- Job: a glowing blue strip across the nose of a small camera drone, so that the pilot can tell front from back.
- Datum: middle of the nose's outer face, at the seam between upper and lower shell; x across, z up, y rearward.
- Opening: 41.6 mm wide, from z = -0.1 to 2.9. Beyond x = ±16.2 its lower edge slopes down, reaching z = -2.1 at x = ±18.4 and staying there to the ends. The nose wall is up to 1.2 thick. Its outer face leans back, by 3° above the seam and 11° below it; its inner face lies at y = 1.2 just above the opening and at up to 1.3 just below it. The shells close on the part from above and below.
- Behind it: a board with five blue LEDs, 36 x 4.4 x 0.8, centred at z = 1.5, front face at y = 4.6. It must not creep forward; its layout will leave bare any patch that this part touches.
- The light should look even, with no LED visible as a point.
- The part must not be pushed out or fall out in a hard landing.
- 100,000 a year.

The part has to scatter light, fill a shaped window and stay in without screws. Diffusing blue polycarbonate does the first and takes knocks; moulding gives the turned-down ends at no extra cost.

The visible body follows the opening with about 0.08 mm all round. It is 2.5 deep and stands 0.1 proud of the nose at the seam; as the nose leans back, that grows to 0.25 at the top edge and 0.5 at the bottom of the turned-down ends. Behind the wall a flange of 18 x 4 x 1 overlaps the opening above and below, so the bar can't come out forwards. It sits 0.2 behind the wall above the opening and 0.1 behind it below, so the shells still close if the wall comes out slightly thick.

Two small feet at x = ±15 reach back to within 0.05 of the LED board and stop it creeping forward. They stand near the ends, leaving the middle open to the light. All features run fore and aft, so the mould opens in that direction and needs no slide. It parts at the bar's back: from there the body and the flange taper forwards and the feet rearwards, by 0.6° a side. With straight sides they would scrape along the steel as they leave it.

Even light takes more than five LEDs. On a 36 board they stand about 7 apart, and the bar's back is only 2.2 in front of the board, so each shows as a bright patch. The board's designer is asked for sixteen that share the same current. Fourteen stand in a row at z = 1.5, 3 apart from x = -19.5 to 19.5. Stood upright, 0.8 wide, they clear the feet by 0.5. The bottom of the turned-down ends lies 3.5 below that row and would stay dim, so the other two stand at x = ±19, z = -1. Seen from the front, no point of the bar is then more than 2.2 from an LED. The bar's face is 4.7 in front of the board, or 4.1 in front of LEDs 0.6 high; that is more than the 3 between them, so their light merges in the diffusing plastic.

For this the board grows from 36 to 41 long, and beyond x = ±17.5 it reaches down to z = -2.8. The lower shell's designer is asked to move the board's holders out by 2.5 a side and to lower their seats by 2.1, to z = -2.8. The holders' front lips, at 1 above the seam, would shade the bar's ends; they are to stop at z = -2.1, just below the bar. The feet still stop the board above them. The model draws only the bar, so it doesn't yet have these changes to the LEDs, the board and its holders; until they are made, the light won't look even.

The model, in CadQuery:

```python
"""Light bar, in the aircraft's coordinates: the brief's datum is at (0, NOSE_Y, SEAM_Z), with the axes the same way round."""

import math
import cadquery as cq

WALL = 1.2
THIN = 1.0                          # the flange
FINE_DRAFT = 0.6                    # degrees a side, on the body, the flange and the feet
PLAY = 0.2
NOSE_Y = -71
SEAM_Z = 37.3
BAR = [(16.2, SEAM_Z), (18.4, 35.3, 0.8), (20.7, 35.3, 0.9), (20.7, 40.1, 0.9)]     # half its outline, x and z
BAR_FLANGE_Y = NOSE_Y + WALL + PLAY                    # behind the nose's wall
STRIP_Y = -65.6
SMALL_BOARD_T = 0.8


def tan(degrees):
    return math.tan(math.radians(degrees))


def outline(y, inset=0):
    """The bar's closed outline at y, drawn in by inset."""
    (x0, z0), (x1, z1, r1), (x2, _, r2), (_, z3, r3) = BAR
    slope = math.atan2(z0 - z1, x1 - x0)
    shift = inset * math.tan(slope / 2)
    x0, x1, x2 = x0 + shift, x1 + shift, x2 - inset
    z0, z1, z3 = z0 + inset, z1 + inset, z3 - inset
    r1, r2, r3 = r1 - inset, r2 - inset, r3 - inset
    run = r1 * math.tan(slope / 2)
    slope_x, slope_z = x1 - run * math.cos(slope), z1 + run * math.sin(slope)
    return (
        cq.Workplane("XZ", origin=(0, y, 0))
        .moveTo(-x0, z0)
        .lineTo(x0, z0)
        .lineTo(slope_x, slope_z)
        .tangentArcPoint((x1 + run, z1), relative=False)
        .lineTo(x2 - r2, z1)
        .tangentArcPoint((x2, z1 + r2), relative=False)
        .lineTo(x2, z3 - r3)
        .tangentArcPoint((x2 - r3, z3), relative=False)
        .lineTo(r3 - x2, z3)
        .tangentArcPoint((-x2, z3 - r3), relative=False)
        .lineTo(-x2, z1 + r2)
        .tangentArcPoint((r2 - x2, z1), relative=False)
        .lineTo(-x1 - run, z1)
        .tangentArcPoint((-slope_x, slope_z), relative=False)
        .close()
        .val()
    )


def make_light_bar():
    back = BAR_FLANGE_Y
    top = BAR[-1][1]

    y0, y1 = back + THIN, NOSE_Y - 0.1
    body = cq.Solid.makeLoft([outline(y0), outline(y1, (y0 - y1) * tan(FINE_DRAFT))], True)
    lens = cq.Workplane(obj=body)

    # A flange behind the nose's wall, and two feet against the LED strip, between its LEDs; the mould parts at the bar's back
    z0, z1, r = SEAM_Z - 0.4, top + 0.8, 0.4
    flange = (
        cq.Workplane("XZ", origin=(0, back + THIN, (z0 + z1) / 2))
        .rect(18 - 2 * r, z1 - z0 - 2 * r)
        .offset2D(r)
        .extrude(THIN, taper=FINE_DRAFT)
    )

    z0, z1 = SEAM_Z + 0.4, top - 0.4
    y0, y1 = back + 0.5, STRIP_Y - SMALL_BOARD_T - 0.05
    feet = (
        cq.Workplane("ZX", origin=(0, y0, (z0 + z1) / 2))
        .pushPoints([(0, -15), (0, 15)])
        .rect(z1 - z0, 1.2)
        .extrude(y1 - y0, taper=FINE_DRAFT)
    )
    return lens.union(flange).union(feet)


result = make_light_bar()
```
